Hanging from a centrifuge's lid, this part drops through a slot in the deck, where a spring catch locks it and a switch senses it; 3,000 a year. In mm below its seat under the lid, the catch's nose, 2 thick and 5.8 high, enters sideways with its underside at 35.6, the switch needs the tip at 40.6, and a fixed stop waits at 41.6; 3.5 mm screws enter the lid 10 and 21 to one side of the catch's line, where a recess gives 29 of room. The deck's slot is 5 wide and reaches 10 behind and 14.5 ahead of the screws' line, and the tip swings 3.6 forward as it rises out of it. A 100 N pull on the lid's edge, 277 from the hinge, becomes 108 N here, at 256, and spills and 70% ethanol reach the part.

An L of 2 mm sheet does the whole job: a foot that screws to the lid and a leg that hangs on the catch's line. It is laser cut from stainless steel 304, which stands the spills, and bent once.

The leg is 18 mm wide. That leaves 1 mm behind it in the deck's slot and 5.5 mm in front, where the swing needs 3.6 mm. Its tip corners are rounded to 1.5 mm, so they enter the slot easily.

The catch enters a window 8 x 10 mm. Its height leaves the 5.8 mm nose free even when the lid is pushed 1 mm further down, onto the stop. The bar under the window is 5 mm deep and carries the pull at 108 × 8 / 4 / 8.3 = 26 MPa.

The most stressed place is the foot at its first 4 mm screw hole, 10 mm from the pull: 108 × 10 / 9.3 = 116 MPa, well under the yield of 304.

CAD program (CadQuery, mm):

```python
"""Striker, drawn upside down: z = 0 is its seat under the lid, and z counts down from there.

The catch's line is at x = 3, and the foot reaches from it toward -x.
"""

import cadquery as cq

CLEAR_ST = 4
LINER_Z = 191.6
CUP = 8
SHEET = 2
BEND_R = 2
LOCK_Y = 133
PIVOT_Z = 136
HOOK = 28
STRIKER_Y, STRIKER_W, STRIKER_BAR = LOCK_Y + 2.5, 18, 5
STRIKER_SCREWS = [(x, STRIKER_Y) for x in (10, 21)]

reach = LINER_Z + CUP - PIVOT_Z - HOOK
top = reach + STRIKER_BAR
bend = BEND_R + SHEET

striker = (
    cq.Workplane("XZ")
    .moveTo(-24, 0)
    .lineTo(0, 0)
    .tangentArcPoint((bend, bend), relative=False)
    .lineTo(bend, top)
    .lineTo(BEND_R, top)
    .lineTo(BEND_R, bend)
    .tangentArcPoint((0, SHEET), relative=False)
    .lineTo(-24, SHEET)
    .close()
    .extrude(STRIKER_W / 2, both=True)
    .edges("|X")
    .edges(">Z")
    .fillet(1.5)
)

screw_holes = (
    cq.Workplane("XY")
    .pushPoints([(BEND_R + SHEET / 2 - x, 0) for x, _ in STRIKER_SCREWS])
    .circle(CLEAR_ST / 2)
    .extrude(SHEET)
)
window = (
    cq.Workplane("YZ")
    .center(0, reach - 5)
    .rect(8, 10)
    .extrude(10)
    .edges("|X")
    .fillet(1)
)

result = striker.cut(screw_holes).cut(window)
```
